A 34 kg motor drive stands on a machine frame, and this part joins the two. The frame has four M8 bolts on 151 x 113 mm, the longer way along the drive's shaft; the drive's case has four flat feet with blind M8 threads that open downward, on 88 x 74 mm, with their centre 9.5 mm nearer the output end than the frame pattern's centre and their soles 16 mm above the frame. The shaft, 100 mm above the frame, brings 30 N m of torque and 400 N of sideways belt pull; the place is dusty and indoors, and 800 are needed a year.

The loads are small: (30 + 40)/0.113 = 620 N lifts one side, shared by two bolts. Flat seats and stiffness matter more than strength, so this is a sand-cast iron plate, 178 x 140 mm and 15 mm thick, painted.

The feet's threads open downward, so their screws come from below. Each sits in a 20 mm counterbore 8 mm deep, which hides a 5.3 mm head on a 2 mm washer and leaves 8 mm of iron under the foot.

Only what must be flat is milled. Four 20 mm pads rise 1 mm to meet the feet, and a 4 mm deep channel along the underside leaves two soles about 30 mm wide, which rock less than one broad face. The corners drop to 12.5 mm as seats for the frame bolts, in 9 mm holes. The sides taper 2 degrees both ways from a parting line 4 mm up, so the pattern draws.

The model, in CadQuery:

```python
"""Base. The origin lies on the frame, under the centre of the case's feet; the output end is toward -X."""

import math

import cadquery as cq

BASE_X, BASE_L, BASE_W, BASE_T, BASE_SEAT, BASE_PAD = 9.5, 178, 140, 15, 12.5, 16
ANCHOR_L, ANCHOR_W, ANCHOR_D, CORNER = 151, 113, 9, 28
CHANNEL_W, CHANNEL_H = 74, 4  # relief between the soles
FOOT_X, FOOT_Y, FOOT_BOLT_SEAT = 44, 37, 8  # screws from below

ANCHORS = [(BASE_X + i * ANCHOR_L / 2, j * ANCHOR_W / 2) for i in (-1, 1) for j in (-1, 1)]
FEET = [(i * FOOT_X, j * FOOT_Y) for i in (-1, 1) for j in (-1, 1)]
FOOT_SPOT, PAD_D = 20, 20


def drafted(length, width, radius, height, taper):
    """A rounded block on z = 0 that narrows by the taper; a negative height goes down."""
    inset = abs(height) * math.tan(math.radians(taper))
    near = cq.Sketch().rect(length, width).vertices().fillet(radius).reset()
    far = (
        cq.Sketch()
        .rect(length - 2 * inset, width - 2 * inset)
        .vertices()
        .fillet(radius - inset)
        .reset()
    )
    return (
        cq.Workplane("XY")
        .placeSketch(near, far.moved(cq.Location(cq.Vector(0, 0, height))))
        .loft(ruled=True)
        .val()
    )


def place(solid, points, z):
    return (
        cq.Workplane("XY", origin=(0, 0, z))
        .pushPoints(points)
        .eachpoint(lambda loc: solid.moved(loc), True)
    )


def base_body():
    # both halves narrow away from the parting plane, the end notches widen
    notches = [(BASE_X + i * (BASE_L + 15) / 2, 0) for i in (-1, 1)]
    upper = place(drafted(BASE_L, BASE_W, 12, BASE_T - CHANNEL_H, 2), [(BASE_X, 0)], CHANNEL_H).cut(
        place(drafted(20, CHANNEL_W + 4, 5, BASE_T, -2), notches, CHANNEL_H)
    )
    lower = place(drafted(BASE_L, BASE_W, 12, -CHANNEL_H, 2), [(BASE_X, 0)], CHANNEL_H).cut(
        place(drafted(20, CHANNEL_W + 4, 5, -2 * CHANNEL_H, -2), notches, CHANNEL_H)
    )

    corners = [(x + 10 * (1 if x > 0 else -1), y + 10 * y / abs(y)) for x, y in ANCHORS]
    seats = place(drafted(CORNER + 20, CORNER + 20, 8, BASE_T, -25), corners, BASE_SEAT)
    body = upper.union(lower).cut(seats).faces(">Z").edges().fillet(1.5)

    channel = (
        cq.Sketch()
        .polygon([
            (-CHANNEL_W / 2 - 3, 0),
            (CHANNEL_W / 2 + 3, 0),
            (CHANNEL_W / 2, CHANNEL_H),
            (-CHANNEL_W / 2, CHANNEL_H),
            (-CHANNEL_W / 2 - 3, 0),
        ])
        .vertices(">Y")
        .fillet(3)
        .reset()
    )
    body = body.cut(
        cq.Workplane("YZ", origin=(-BASE_L, 0, 0)).placeSketch(channel).extrude(2 * BASE_L)
    )

    pad = cq.Solid.makeCone(PAD_D / 2 + 0.5, PAD_D / 2, BASE_PAD - BASE_T)
    return body.union(place(pad, FEET, BASE_T))


anchor_holes = cq.Workplane("XY").pushPoints(ANCHORS).circle(ANCHOR_D / 2).extrude(BASE_PAD)
foot_holes = cq.Workplane("XY").pushPoints(FEET).circle(9 / 2).extrude(BASE_PAD)
foot_spots = cq.Workplane("XY").pushPoints(FEET).circle(FOOT_SPOT / 2).extrude(FOOT_BOLT_SEAT)

result = base_body().cut(anchor_holes).cut(foot_holes).cut(foot_spots)
```
